A broiler's burner tower has a glowing face in the middle and a plain side wall further out. This part fills the front between them on the left. It must keep direct heat off the tower's side and off equipment next to it.

Measure outward from the tower's centreline and back from its front plane:
- Burner face: 55 mm back, reaching 90 mm out. Burner flanges reach 99 mm out and must come out forwards.
- Burner panel: front face 65 mm back, to weld to.
- Side wall: a lap flange with its inner face 220 mm out, from 0 to 14 mm back.
- Floor and top plates: 588 mm between them.
- Meat: up to 140 mm in radius, on an axis 186 mm in front of the plane. At 60 mm radius the axis may be 86 mm in front.
- Burner frames reach about 450 °C. Fat spatters, and it is wiped daily.
- 1,500 a year.

Heat leaving the burner nearly sideways is what must be stopped, so the shield needs a nose in front of the burner face. I put it 51 mm ahead of the tower's front plane, 106 mm ahead of the burner. Seen from the burner's middle, its inner corner 200 mm out blocks everything within about 28° of the face.

The nose is 20 mm wide. From it a slanted face runs back to 120 mm out, then a small step leads to a wall at 100 mm, which clears the burner flange by 1 mm. The nose corner stays about 200 mm from the spit's axis at its nearest, well outside the meat.

It is one strip of 1 mm stainless 430 with five bends, laser cut and folded. This grade expands less than 304, which matters on a 588 mm part welded at both ends. The outer edge turns back 65 mm to lie inside the side wall's lap.

The model, in CadQuery:

```python
"""Left heat shield."""

import cadquery as cq

SHEET = 1.0
TOWER_H = 590
WING_X, NOSE_W, NOSE_Y, STEP_X, STEP_Y, FACE_Y, RECESS_X, PANEL_Y = 220, 20, -51, 120, 20, 38, 100, 65
WING = [(WING_X, NOSE_Y), (WING_X - NOSE_W, NOSE_Y), (STEP_X, STEP_Y), (STEP_X, FACE_Y), (RECESS_X, FACE_Y)]
LAP = 14


def fillet_bends(body, points, radius):
    """Round the upright edges that stand at the points."""
    edges = [body.edges(cq.selectors.NearestToPointSelector((p.x, p.y, TOWER_H / 2))).val() for p in points]
    return body.newObject(edges).fillet(radius)


# The points run along one face; the metal lies to their left.
front = [cq.Vector(x, y) for x, y in [(RECESS_X, PANEL_Y), *WING[::-1], (WING_X, LAP)]]
runs = [(b - a).normalized() for a, b in zip(front, front[1:])]
lefts = [cq.Vector(-d.y, d.x) for d in runs]
back = [
    p + (m + n) * (SHEET / (1 + m.dot(n)))
    for p, m, n in zip(front, lefts[:1] + lefts, lefts + lefts[-1:])
]

shield = (
    cq.Workplane("XY", origin=(0, 0, SHEET))
    .polyline([(p.x, p.y) for p in front + back[::-1]])
    .close()
    .extrude(TOWER_H - 2 * SHEET)
)

# The step at the recess bends the other way from the rest.
shield = fillet_bends(shield, [back[1], front[2], *back[3:6]], SHEET)
shield = fillet_bends(shield, [front[1], back[2], *front[3:6]], 2 * SHEET)

result = shield.mirror("YZ")
```
